Cleaners pull the robot's dirt hopper out to its right by hand. Please give it a grip that they find at a glance and that also stops the hopper when it is pushed home.

Datum: the hopper's front face, the floor, and the outer face of the deck's end plate. The ABS hopper's end face, nearly flush with that plate, runs from 0 to 36 mm back, with R4 corners, and from 12 to 57.6 mm high. It leans outward, from 0.5 mm inside the plate's outer face at its foot to 0.3 mm outside at its top. The end plate surrounds it: its opening goes from 0.5 mm ahead to 41.5 back, and the plate ends 47 back. A screw's head, 8 mm across and 3.5 high, sits on the plate with its middle 6 mm ahead and 62.5 up.

The side panel's inner face is 42 mm out. The deck can rise, and the grip must then pass inside it. Stay at least 30 mm off the floor and below 75.

Allow for a 100 N jerk. Grit, dust and wet hands are normal. One per robot, 4,000 a year.

A hand comes from above and the side, low down beside the floor, so the grip is a hollow box open underneath: the fingers curl in from below, and no dirt collects in it. Inside there is about 35 × 53 mm, enough for two fingers.

ABS bonds well to the ABS hopper, and a blue grade marks the spot to pull. It is moulded with 2.5 mm walls; the upper edges are rounded by 3 mm for the hand. The fingers pull on the outer wall's lower edge, and a 100 N jerk would press square corners into the skin: the whole lower rim is rounded by 1 mm, inside and out.

The box is 58 mm long, more than the plate's opening. It overlaps the end plate by 5.5 mm behind, so it lands on the plate there and stops the hopper. The 2.5 mm overlap in front is all R6 corner: it stays at least 1.1 mm off the plate, and clears the screw's head. It stands 40.5 mm out, inside the side panel, and spans 39 to 70 mm in height.

Its flat back starts at 40 mm, above the rim's rounding, and meets the hopper over about 490 mm². A 100 N jerk is 0.2 MPa on the glue, before any peeling. The box's middle lies 8 mm behind the glue's, so a straight pull brings the glue's rear edge to 0.55 MPa. A jerk upward at the outer wall, 39 mm out, peels far harder: 2.7 MPa at the glue's lower edge. Pull glued samples that way with 100 N before the glue is settled.

The part in build123d (millimetres):

```python
"""Hopper grip.

z is up from the floor, +y is back and -x is out from the robot.
The hopper's front face is at y = 143, the end plate's outer face at x = -181.5.
"""

from math import radians, sin, tan
from build123d import *

UP = (0, 0, 1)
THIN = 2.5
CORNER_R = 1.5
HOPPER_FRONT = 143
HOPPER_FOOT = 12
HOPPER_TOP = 57.6
HOPPER_HALF = 181.8


def figure(*points):
    """A flat face through points (u, v); a third number rounds that corner."""
    spots, rounds = [Vector(*p[:2]) for p in points], []
    for k, (point, here) in enumerate(zip(points, spots)):
        if len(point) == 2 or not point[2]:
            rounds.append([here])
            continue
        back, on = (spots[k - 1] - here).normalized(), (spots[(k + 1) % len(spots)] - here).normalized()
        half, r = radians(back.get_angle(on)) / 2, point[2]
        rounds.append([here + back * (r / tan(half)), here + (back + on).normalized() * (r / sin(half) - r), here + on * (r / tan(half))])
    edges = []
    for this, following in zip(rounds, rounds[1:] + rounds[:1]):
        if len(this) == 3:
            edges.append(Edge.make_three_point_arc(*this))
        if (this[-1] - following[0]).length > 1e-5:
            edges.append(Edge.make_line(this[-1], following[0]))
    return Face(Wire(edges))


def slab(u0, u1, v0, v1, r=0, inset=0):
    u0, u1, v0, v1, r = u0 + inset, u1 - inset, v0 + inset, v1 - inset, max(r - inset, 0.3) if r else 0
    return figure((u0, v0, r), (u1, v0, r), (u1, v1, r), (u0, v1, r))


def lofted(*rows, plane=Plane.XY, ruled=True):
    """A solid through rows (height, face)."""
    return Solid.make_loft([(plane.offset(height) * face).outer_wire() for height, face in rows], ruled)


def cut(*solids):
    add(list(solids), mode=Mode.SUBTRACT)


def round_end(solid, way, radius):
    """A body with the edges of its last face along way rounded."""
    return solid.fillet(radius, solid.faces().sort_by(Axis((0, 0, 0), way))[-1].edges())


def grip_body(inset=0):
    lean = lambda z: (HOPPER_TOP - z) * 0.8 / (HOPPER_TOP - HOPPER_FOOT)
    return lofted(*[(z, slab(-222 + slant, lean(z) - HOPPER_HALF - 0.03, HOPPER_FRONT - 3 + slant / 4, 198 - slant / 2, 6, inset))
                    for z, slant in ((39 - inset, 0), (70 - inset, 2))])


with BuildPart() as grip:
    add(grip_body())
    fillet(grip.faces().sort_by(Axis.Z)[-1].edges(), 3)
    cut(round_end(grip_body(THIN), UP, CORNER_R))
    fillet(grip.faces().sort_by(Axis.Z)[0].edges(), 1)  # the lower rim, where the fingers pull

result = grip.part
```
